- Carries the drive from a gear inside a pool cleaner to its right wheel.
- Datum: the wheel's inner face, with distances inboard.
- The wheel has a 120-tooth internal gear, module 1.25, 25 degrees, 8 mm wide, starting at the datum and going outboard. The shaft's axis is 67.5 mm from the wheel's.
- Two bushes of 10.25 mm bore, from 2.5 to 10.5 mm and from 46.5 to 54.5 mm. The bores are straight from 2.8 to 7 mm and from 50 to 54.2 mm; from there they flare toward each other, to 10.85 mm.
- The inner gear's face is at 54.8 mm. It has a hexagon socket, 8.34 mm across flats and 6 mm deep.
- One turn of the wheel takes ten of the shaft.
- Torque: 0.16 N m in use, 1.14 N m with the wheel jammed. Speed: 125 rpm.
- Warm pool water, grit, no grease.
- The shaft goes in from outside, through both bushes.
- 20,000 a year.

Ten to one on a 120-tooth ring makes a 12-tooth pinion, and moulding it on the shaft saves a joint. In a jam it carries 1.14 N m / 7.5 mm = 152 N, about 75 MPa at the tooth root. That is too much for plain acetal, so the shaft is PBT with 30 % glass.

The pinion is 7.4 mm long and starts just inboard of the wheel's face, which gives 6.6 mm of contact. A step beside it stops on the outer bush with 0.2 mm of play. The shank is 10 mm all the way, so it passes both bushes, and ends in a hexagon of 8.4 mm that presses into the gear.

Bending at the outer bush is 168 N × 8.2 mm = 1.4 N m, some 15 MPa. The middle can therefore be hollow. It is cored from both ends, to walls of 2.1 to 3.6 mm. The plastic enters at the pinion's face, so that the fibres lie along the shaft.

The model, in CadQuery:

```python
"""Short shaft. z runs outboard from the pinion's inner face, which lies 0.8 mm inboard of the wheel's.

BODY_X, SECOND_X and PINION_X count from the cleaner's middle, 106 mm inboard of the wheel's inner face.
"""

from math import acos, cos, degrees, pi, radians, sin, sqrt, tan
import cadquery as cq

DRAFT = tan(radians(0.6))
BODY_X = 102
PRESSURE_ANGLE = radians(25)
DRIVE_M = 1.25
SECOND_W = 7.2
PINION_W = 7.4
PINION_TEETH = 12
SECOND_X = 44  # inner face of the gear that the hexagon presses into
SHAFT_D = 10
STEP_R = 6.2
HEX_AF = 8.4
PINION_X = 105.2
COUPLER_FLOOR = 1.2
BUSH_FLANGE_T = 1.5


def turned(points):
    """An outline of (r, z), revolved about z."""
    return cq.Workplane("XZ").polyline(points).close().revolve(360, (0, 0), (0, 1))


def post(r0, z0, r1, z1):
    """A cone or cylinder along z."""
    return turned([(0, z0), (r0, z0), (r1, z1), (0, z1)])


def polar(r, angle):
    return r * cos(radians(angle)), r * sin(radians(angle))


def tooth_wire(workplane, module, teeth, thin=0.1, grow=0, tip=1, root=1.25):
    """Involute teeth, each thinned by so many modules for backlash. The first lies on x; grow adds stock for draft."""
    pitch = module * teeth / 2
    base, low, high = pitch * cos(PRESSURE_ANGLE), pitch - root * module + grow, pitch + tip * module + grow

    def half(r):
        angle = acos(min(base / r, 1))
        return degrees((pi / 2 - thin) / teeth + tan(PRESSURE_ANGLE) - PRESSURE_ANGLE - tan(angle) + angle + grow * (1 + sin(angle)) / (r * cos(angle)))

    radii = [low + (high - low) * k / 4 for k in range(5)]
    wire = workplane
    for k in range(teeth):
        middle = 360 * k / teeth
        rising = [polar(r, middle - half(r)) for r in radii]
        falling = [polar(r, middle + half(r)) for r in radii[::-1]]
        wire = wire.moveTo(*rising[0]) if k == 0 else wire.lineTo(*rising[0])
        wire = wire.spline(rising[1:], includeCurrent=True)
        wire = wire.lineTo(*falling[0]).spline(falling[1:], includeCurrent=True)
    return wire.close()


SHORT_END = SECOND_X + COUPLER_FLOOR - PINION_X
SHORT_CORES = [(2.7, PINION_W, 2.2, -32), (2.1, SHORT_END, 1.8, -34.5)]

shoulder = SECOND_X + SECOND_W - PINION_X
step = PINION_X - BODY_X - BUSH_FLANGE_T - 0.2
r = SHAFT_D / 2

# The pinion, a step that bears on the bush, and a round shank down to the shoulder
pinion = tooth_wire(cq.Workplane("XY"), DRIVE_M, PINION_TEETH).workplane(offset=PINION_W)
pinion = tooth_wire(pinion, DRIVE_M, PINION_TEETH, grow=-PINION_W * DRAFT).loft(ruled=True)
shank = turned([(0, 0), (STEP_R, 0), (STEP_R, -step), (r, -step), (r, shoulder + 0.5), (r - 0.6, shoulder), (0, shoulder)])

# A hexagon with two corners on x and a tapered lead-in
hexagon = (
    cq.Workplane("XY", origin=(0, 0, SHORT_END + 0.5))
    .polygon(6, 2 * HEX_AF / sqrt(3))
    .extrude(shoulder + 1 - (SHORT_END + 0.5))
)
lead_in = (
    cq.Workplane("XY", origin=(0, 0, SHORT_END))
    .polygon(6, 2 * (HEX_AF - 0.8) / sqrt(3))
    .workplane(offset=0.5)
    .polygon(6, 2 * HEX_AF / sqrt(3))
    .loft(ruled=True)
)

shaft = pinion.union(shank).union(hexagon.union(lead_in))
for core in SHORT_CORES:
    shaft = shaft.cut(post(*core))

result = shaft
```
